A crop-spraying drone flies on two-bladed propellers whose blades fold. This blade is for the rotors that turn clockwise, seen from above.

- It swings on a 10 mm shoulder screw, 35 mm from the rotor's axis and parallel to it.
- The clamping faces are 14 mm apart. A washer 32 mm across and 1 mm thick lies against each.
- It must stay within 700 mm of the rotor's axis, and should use nearly all of that.
- Top speed is 2,500 rpm. Lift is up to 125 N a blade.
- In flight it swings out by itself. Folded, it must stay where it is put.
- It meets spray, sun, moisture and the odd twig.
- As a spare it may cost 10 dollars.
- 240,000 are needed a year.

Ten dollars a spare rules out laid-up carbon, so the blade is moulded in 30% glass-filled nylon, gated at the root so that the fibres run along it.

Its tip is at 686 mm. The chord grows to 92 mm at 160 mm from the pivot and falls to 40 mm at the tip, while the pitch drops from 21 to 7 degrees. The section is thickest close behind the lift, so that lift hardly twists the blade.

It is up to about 11 mm thick outside the root, and a single shot would leave voids. A core of the same nylon is moulded first, and this piece is the second shot around it. At the widest chord the core is 4.2 mm thick, which leaves skins of about 2.5 mm. The core's pips are drawn to 17 mm above the middle of the root and end at the blade's surface, so that all of them bear on the second mould. Drawn to 15 mm, the innermost, 145 mm from the pivot, would end up to about 1 mm short of the upper surface.

The root is a 38 mm eye, 12 mm thick, bored for a 14 mm bronze bush. About 7 kN of centrifugal pull gives some 25 MPa there. A 1.9 mm groove takes a 2.5 mm O-ring, whose squeeze against the washer holds the folded blade.

The part in CadQuery (millimetres):

```python
"""Left-hand blade. The origin is on the shoulder screw's axis, midway between the clamping faces; z is up, and the rotor's axis is at x = -35."""

import math
import cadquery as cq

SIDES = (1, -1)
TIGHT = 0.04
PROP_D = 1372
BLADE_PIVOT = 35
BLADE_ROOT_D = 38
BLADE_ROOT_T = 12
DAMPER, DAMPER_GROOVE, BLADE_BUSH_D = (22, 2.5), 1.9, 14  # O-ring and bush in the blade root
CORE_EDGES, CORE_SECTION = (0.07, 0.76), ((0.1, 0.32), (0.34, 0.46), (0.74, 0.2))  # shares of chord and thickness
CORE_EYE, CORE_PIPS = (32.5, 5.2), ((145, 22), (230, -8), (330, 20), (440, 0))
BLADE_ROWS = [(6.5, 31, 11, 0), (35, 38, 11, 3), (65, 52, 10, 11), (105, 75, 10, 20), (132, 87, 9.6, 21), (160, 92, 9.2, 19),
              (270, 87, 8.3, 14.5), (390, 72, 6.9, 11), (480, 62, 5.7, 9.3), (PROP_D / 2 - BLADE_PIVOT, 40, 3.2, 7)]  # station, chord, thickness, pitch


def tan(angle):
    return math.tan(math.radians(angle))


def mean_line(row, hand, u):
    """The point of a blade's cambered mean line at the share u of the chord; it leads toward +y on a right-hand blade."""
    station, chord, _, pitch = row
    camber, ahead = 0.008 * pitch * chord * u * (1 - u), chord * (0.5 - u)
    return cq.Vector(station, hand * ahead, ahead * tan(pitch) + camber)


def aerofoil(row, hand):
    """A NACA four-digit section with a blunt trailing edge. It is thickest close behind the lift, so that lift hardly twists it."""
    points = []
    for k in range(-5, 6):
        u = (k / 5) ** 2
        half = 5 * (row[2] - 0.3) * (0.2969 * u ** 0.5 - 0.126 * u - 0.3516 * u ** 2 + 0.2843 * u ** 3 - 0.1036 * u ** 4) + 0.5 * u
        points.append(mean_line(row, hand, u) + cq.Vector(0, 0, math.copysign(half, k)))
    return cq.Wire.assembleEdges([
        cq.Edge.makeSpline(points, parameters=list(range(len(points)))),
        cq.Edge.makeLine(points[-1], points[0]),
    ])


def core_section(row, hand):
    points = []
    for s, edge in zip(SIDES, CORE_EDGES):
        for u, share in ((edge, 0), *CORE_SECTION[::s]):
            points.append(mean_line(row, hand, u) + cq.Vector(0, 0, s * share * row[2] / 2))
    return cq.Wire.makePolygon(points, close=True)


def blade_form(hand):
    """A whole blade. Lift would twist it to divergence at 3400 rpm, a third over the motor's top speed."""
    inner, outer = [
        cq.Solid.makeLoft([aerofoil(row, hand) for row in span])
        for span in (BLADE_ROWS[:6], BLADE_ROWS[5:])  # out to the widest chord, and on to the tip
    ]
    root = cq.Workplane("XY").cylinder(BLADE_ROOT_T, BLADE_ROOT_D / 2).rotate((0, 0, 0), (0, 0, 1), 180)
    bore = cq.Workplane("XY").cylinder(4 * BLADE_ROOT_T, BLADE_BUSH_D / 2 - TIGHT)
    r, floor = sum(DAMPER) / 2, BLADE_ROOT_T / 2 - DAMPER_GROOVE
    groove = (
        cq.Workplane("XZ")
        .polyline([(r - 1.7, floor), (r + 1.7, floor), (r + 1.9, floor + 3), (r - 1.9, floor + 3)])
        .close()
        .revolve(360, (0, 0, 0), (0, 1, 0))
    )  # for the damper ring
    return cq.Workplane(obj=inner).union(cq.Workplane(obj=outer)).union(root).cut(bore).cut(groove)


def core_form(hand):
    """The blade's first shot; its pips and its gate's tab hold it in the mould of the second."""
    # the solid blade is moulded in two shots of one nylon, as one shot so thick would leave voids
    body = cq.Solid.makeLoft([core_section(row, hand) for row in BLADE_ROWS[:-1]], True)
    eye = cq.Workplane("XY").cylinder(CORE_EYE[1], CORE_EYE[0] / 2).rotate((0, 0, 0), (0, 0, 1), 180)
    tab = cq.Workplane("XY").box(BLADE_ROOT_D, 3, 3).translate((-BLADE_ROOT_D / 2, 0, 0))
    pips = (
        cq.Workplane("XY", origin=(0, 0, -15))
        .pushPoints([(x, hand * y) for x, y in CORE_PIPS])
        .rect(4, 4)
        .extrude(32)  # past both of the blade's surfaces
    )
    return cq.Workplane(obj=body).union(eye).union(tab).union(pips)


hand = -1

result = blade_form(hand).cut(core_form(hand))
```
